This is the ring a user turns to focus a telescope. It runs on a 35.92 mm journal, in a gap 54.2 mm long between two rings whose faces reach at least 44 mm in diameter. Zero is the ring's front face.

A steel pin, 4.8 mm across, reaches out through the journal to 20.1 mm from the axis. It can only move lengthwise, its centre going from 3.5 to 50.5 mm, and your ring has to drive it both ways. The load along the tube is 10 N at most.

Feel: the whole travel in two to four turns, yet 1.2 mm of travel must be an easy, deliberate twist. When the hand lets go, the weight of the eyepiece must not turn the ring back, even with the telescope pointed steeply. Fingers need a good grip. Nothing else limits the outside. Plan for 500 a year.

A helical groove in the bore turns rotation into travel with no extra pieces. Its lead is 16 mm: 47 mm takes 2.9 turns, and 1.2 mm takes 27 degrees. At the pin, about 19 mm from the axis, the groove climbs at only 7.6 degrees, so friction above 0.13 keeps the load from turning the ring.

The groove is 5 mm wide for the 4.8 mm pin, and reaches 41 mm in diameter, 0.4 mm beyond the pin's end. It runs out at both faces, which lets the grooving tool enter and leave freely; the neighbouring rings cover the openings. The pin stays 1.1 mm inside the ring at both ends of its travel.

The ring is 54 mm long, in turned brass C360, with a 36 mm bore. A knurled grip of 49 mm covers most of it. In front a 44 mm neck, 12 mm long, still leaves 1.5 mm of wall over the groove.

CAD program (CadQuery, mm):

```python
"""Focus ring."""

import cadquery as cq

RING_D = 49
RING_L = 54
RING_NECK_D = 44
RING_NECK = 12
BEVEL = 1.5
JOURNAL_D = 36
STROKE, LEAD, HELIX_W, HELIX_D, LEAD_IN = 47, 16, 5, 41, 0.3  # infinity is sharp 7 out from home, 15 m at the end
PIN_Z = (RING_L - STROKE) / 2  # the pin's centre at home, from the ring's front face


def focus_ring_blank():
    grip = (  # knurled
        cq.Workplane("XY", origin=(0, 0, RING_NECK))
        .circle(RING_D / 2)
        .extrude(RING_L - RING_NECK)
        .edges("%CIRCLE")
        .chamfer(BEVEL)
    )
    return (
        cq.Workplane("XY")
        .circle(RING_NECK_D / 2)
        .extrude(RING_NECK)
        .union(grip)
        .cut(cq.Workplane("XY").circle(JOURNAL_D / 2).extrude(RING_L))
        .edges("%CIRCLE")
        .edges(cq.selectors.RadiusNthSelector(0))
        .chamfer(LEAD_IN)
    )


# one turn of the right-hand groove
turn = (
    cq.Workplane("XZ")
    .moveTo(JOURNAL_D / 2, 0)
    .rect(HELIX_D - JOURNAL_D, HELIX_W)
    .sweep(cq.Wire.makeHelix(LEAD, LEAD, HELIX_D / 2), isFrenet=True)
)

ring = focus_ring_blank()
for k in range(-1, RING_L // LEAD + 1):
    ring = ring.cut(turn.translate((0, 0, PIN_Z + k * LEAD)))

result = ring
```
